Sets the opening pressure of a ball relief valve and leads the released oil back to the tank.

Datum: the flat underside of the pump body, sizes upwards unless noted.
- Thread in the body: M8 × 1, 10.5 mm deep. Above it the bore is 7 mm up to 14 mm, then 6 mm.
- Closed, the 5 mm ball's lowest point is 21.5 mm up. It may lift 2.5 mm, and adjustment must never clamp it shut.
- The spring is 5 mm outside and 3.6 mm inside. Its lower end belongs 12.8 mm up, where it presses with 17 N.
- Below the flat: a sealing lock nut 7 mm high, then a rubber grommet gripping an 8 mm shank from 8.5 to 15.5 mm down.
- A hose of 7 mm bore pushes on at the lower end, from 19 mm down.
- Flow 1.3 L/min of transmission fluid.
- Set once with a screwdriver from below.
- 5,000 a year.

The part is round and threaded, with a small hole along it, so it is turned from free-cutting brass, which also resists salt air.

A pin 3.2 mm thick and 6.2 mm long guides the spring from inside and stops the ball after 2.5 mm. The spring stands on a 5.2 mm neck. The male thread starts 3.6 mm below the spring's seat and runs out of female thread after about 1.3 mm of further screwing in. The ball then still has over 1 mm of lift.

Oil passes around the neck, through a 2 mm cross hole and down a 3.3 mm bore. At 1.3 L/min that is 21,700 / 8.55 = 2,500 mm/s, or 2.5 m/s.

The thread is 17.5 mm long and ends just above the grommet, which seals on plain shank. The lower end has a barb behind a 7.3 mm waist for the hose, and a slot 1.5 mm wide for the screwdriver.

The model, in OpenSCAD:

```openscad
// Relief adjuster, drawn upside down: z = 0 is the spring's seat, 12.8 mm above
// the flat underside of the pump body, and z grows downwards to the hose's end.

$fn = 96;
eps = 0.01;

GALLERY_D = 3;
BALL_D = 5;
BALL_SEAT = 3.5;
BALL_LIFT = 2.5;
RELIEF_M = 8;
SPRING_WIRE = 0.7;
SPRING_OUTER = 5;
SPRING_FITTED_LENGTH = 9.5;
BALL_DROP = BALL_SEAT + sqrt(pow(BALL_D, 2) - pow(GALLERY_D, 2)) / 2;
SPRING_DROP = BALL_DROP + sqrt(pow(BALL_D, 2) - pow(SPRING_OUTER - 2 * SPRING_WIRE, 2)) / 2;
ADJUSTER_DROP = SPRING_DROP + SPRING_FITTED_LENGTH;
GUIDE_D = 3.2;
GUIDE_L = ADJUSTER_DROP - BALL_DROP - BALL_D / 2 - BALL_LIFT;
NECK_D = 5.2;
NECK_L = 3.6;
ADJUSTER_L = 40;
CROSS_D = 2;
SLOT_W = 1.5;
SLOT_DEPTH = 2;
ADJUSTER_BORE = 3.3;
ADJUSTER_BORE_L = ADJUSTER_L - 1.5;
CROSS_Z = NECK_L - 1.4;
HOSE_BORE = 7;
BARB_L = 4;
WAIST_D = 7.3;
WAIST_L = 4;
HOSE_Z = ADJUSTER_L - BARB_L - WAIST_L;

// A round piece, from the (diameter, z) corners of its section.
module turned(points) {
    rotate_extrude()
        polygon([for (p = points) [p[0] / 2, p[1]]]);
}

// A hole down from z = 0, ending in a 140 degree point.
module drilled_hole(d, depth) {
    turned([[0, eps], [d, eps], [d, -depth], [0, -depth - d / 2 * tan(20)]]);
}

ADJUSTER = [
    [GUIDE_D - 0.6, -GUIDE_L],
    [GUIDE_D, 0.3 - GUIDE_L],
    [GUIDE_D, 0],
    [NECK_D, 0],
    [NECK_D, NECK_L],
    [RELIEF_M - 1.4, NECK_L],
    [RELIEF_M, NECK_L + 0.7],
    [RELIEF_M, HOSE_Z],
    [WAIST_D, HOSE_Z],
    [WAIST_D, ADJUSTER_L - BARB_L],
    [RELIEF_M, ADJUSTER_L - BARB_L],
    [RELIEF_M, ADJUSTER_L - BARB_L + 1],
    [HOSE_BORE - 0.5, ADJUSTER_L]
];

module adjuster() {
    difference() {
        turned(concat([[0, -GUIDE_L]], ADJUSTER, [[0, ADJUSTER_L]]));
        translate([0, 0, ADJUSTER_L]) {
            drilled_hole(ADJUSTER_BORE, ADJUSTER_BORE_L);
            translate([-RELIEF_M, -SLOT_W / 2, -SLOT_DEPTH])
                cube([2 * RELIEF_M, SLOT_W, SLOT_DEPTH + eps]);
        }
        translate([0, 0, CROSS_Z])
            rotate([90, 0, 0])
                cylinder(d = CROSS_D, h = RELIEF_M, center = true);
    }
}

adjuster();
```
